Design the hollow motor shaft of a robot's wrist joint: 3,030 rpm, 0.5 N m at peak. Places are in mm from its front end.
- −0.5 to 2.5: seal 13 × 19 × 3
- 6.3 to 13.5: gear's wave generator, bore Ø15 with flats 14 apart, held forward by a 1 mm circlip; the bore must centre it
- 25.5 to 28.5: seal 17 × 23 × 3
- 29 to 34 and 55.5 to 60.5: bearings 17 × 26 × 5
- 38 to 51: magnet ring, bore 22, bonded on from the rear
- 66.5 to 75.3: brake washers and encoder ring, bore 15 with flats, held by a 1 mm circlip

A fixed-diameter wire tube, Ø10, passes through and must not touch. Grease lies between the seals. The shaft's rear end takes the press force when the wave generator goes on. We build 3,000 a year.

Everything slides on from one end or the other, so the diameters rise from both ends to a collar of Ø23.9 in front of the magnet ring. Shoulders of Ø19.5 locate the bearings.

The bore is 11, which leaves 0.5 mm round the wire tube. At the flats, 13.8 apart, 0.5 N m gives a torsional stress under 2 MPa, so wear and fit decide the material. 42CrMo4 can be induction hardened where the two seal lips run, and those lands are ground.

The wave generator sits on a ground Ø15.01 round. Its flats have 0.2 mm of play, so they drive it without pushing it off centre. Bearing seats are ground to Ø17.01. The rear flats key washers and encoder ring.

The shaft is turned, 77.5 mm long, and the flats are milled. Its rear end is a plain ring face that can stand on an anvil.

The model, in CadQuery:

```python
"""Small rotor shaft. It lies along Z with its front end at z = -50.5, so a place from the front end is z + 50.5."""

import math
import cadquery as cq

BOND_PLAY = 0.06
RUNNING_PLAY = 0.06
BEARING_GRIP = 0.01

web = -23.5
spline_front, spline_width = -47, 6
bearing, web_seal, nose_seal = (17, 26, 5), (17, 23, 3), (13, 19, 3)
shaft_end, flats, shaft_bore = 15, 13.8, 11
clip, clip_groove, clip_land = 1, 14.3, 1.2  # DIN 471 15 x 1
magnet_bore, stack, seat = 22, (-12.5, 0.5), 7

FLANGE_RELIEF = 1
COVER_THICK = 2
PLATE = 7
PLATE_LIP = 1.5
WAVE_WASHER = 2
SHIM = 0.5
STAR_HEIGHT = 10
STAR_THICK = 2
CLUTCH_WASHER, CLUTCH_SPRING, CLIP_PLAY = 1, 2.8, 0.1
ENCODER_DISC = 2

spline_back = spline_front + spline_width
front_bearing = web + COVER_THICK
shim = seat + PLATE - PLATE_LIP - WAVE_WASHER - SHIM
rear_bearing = shim - bearing[2]
web_seal_back = front_bearing - 0.5
nose_seal_back = spline_front - FLANGE_RELIEF - nose_seal[2]
star = seat + STAR_HEIGHT
motor_ring = star + STAR_THICK + CLUTCH_WASHER + CLUTCH_SPRING
wave_hub = spline_front + 0.5 + clip_land + CLIP_PLAY + clip


def chamfered(profile):
    """The corners (r, z) of a profile; a third number breaks that corner by so much."""
    corners = []
    for before, (r, z, *size), after in zip(profile[-1:] + profile[:-1], profile, profile[1:] + profile[:1]):
        for other in (before, after) if size else ():
            share = size[0] / math.hypot(other[0] - r, other[1] - z)
            corners.append((r + (other[0] - r) * share, z + (other[1] - z) * share))
        corners += [] if size else [(r, z)]
    return corners


def clip_grooves():
    """Where the grooves for the front and the rear circlip begin and end."""
    rear, width = motor_ring + ENCODER_DISC, clip + CLIP_PLAY
    return (wave_hub - width, wave_hub), (rear - CLIP_PLAY, rear + clip)


def shaft_flats():
    """Where the flats for wave generator and clutch washers begin and end."""
    (front, _), (_, rear) = clip_grooves()
    return (front - clip_land, spline_back + 4), (star - CLUTCH_WASHER, rear + clip_land)


def ground_seats():
    """Diameter, start and end of the nose seal's land, the wave generator's seat, the web seal's land and both bearing seats. Both lands are induction hardened."""
    (bore, _, width), (front, wave) = bearing, shaft_flats()[0]
    return [
        (nose_seal[0], nose_seal_back + 0.5, front),
        (shaft_end + BEARING_GRIP, front, wave),
        (bore - RUNNING_PLAY, web_seal_back - web_seal[2] - 1, front_bearing - 1),
        (bore + BEARING_GRIP, front_bearing - 0.5, front_bearing + width),
        (bore + BEARING_GRIP, rear_bearing, rear_bearing + width + 1),
    ]


def shaft_profile():
    (tip, start, _), (nose, front, wave), (land, lead, lip), (seat, a, b), (_, c, e) = [
        (diameter / 2, low, high) for diameter, low, high in ground_seats()
    ]
    (clutch, rear), end, root = shaft_flats()[1], (shaft_end - RUNNING_PLAY) / 2, clip_groove / 2
    free, shoulder, magnet = bearing[0] / 2 - 0.1, bearing[0] / 2 + 1.25, (magnet_bore - BOND_PLAY) / 2
    front_groove, rear_groove = [
        [(r, low), (root, low), (root, high), (r, high)] for r, (low, high) in zip((nose, end), clip_grooves())
    ]
    return [
        (shaft_bore / 2, start), (tip, start, 0.4), (tip, front),
        (nose, front, 0.3), *front_groove, (nose, wave),
        (free, wave, 0.3), (free, lead - 1), (land, lead), (land, lip), (seat, a), (seat, b),
        (shoulder, b), (shoulder, stack[0] - 2), (magnet + 1, stack[0] - 2), (magnet + 1, stack[0]),
        (magnet, stack[0]), (magnet, stack[1], 0.4), (shoulder, stack[1]), (shoulder, c),
        (seat, c), (seat, e), (free, e + 0.5), (free, clutch),
        (end, clutch), *rear_groove, (end, rear, 0.3), (shaft_bore / 2, rear),
    ]


piece = cq.Workplane("XZ").polyline(chamfered(shaft_profile())).close().revolve(360, (0, 0, 0), (0, 1, 0))
for start, end in shaft_flats():
    piece = piece.cut(
        cq.Workplane("XY", origin=(0, 0, start))
        .pushPoints([(side * (flats / 2 + 2), 0) for side in (-1, 1)])
        .rect(4, shaft_end)
        .extrude(end - start)
    )

result = piece
```
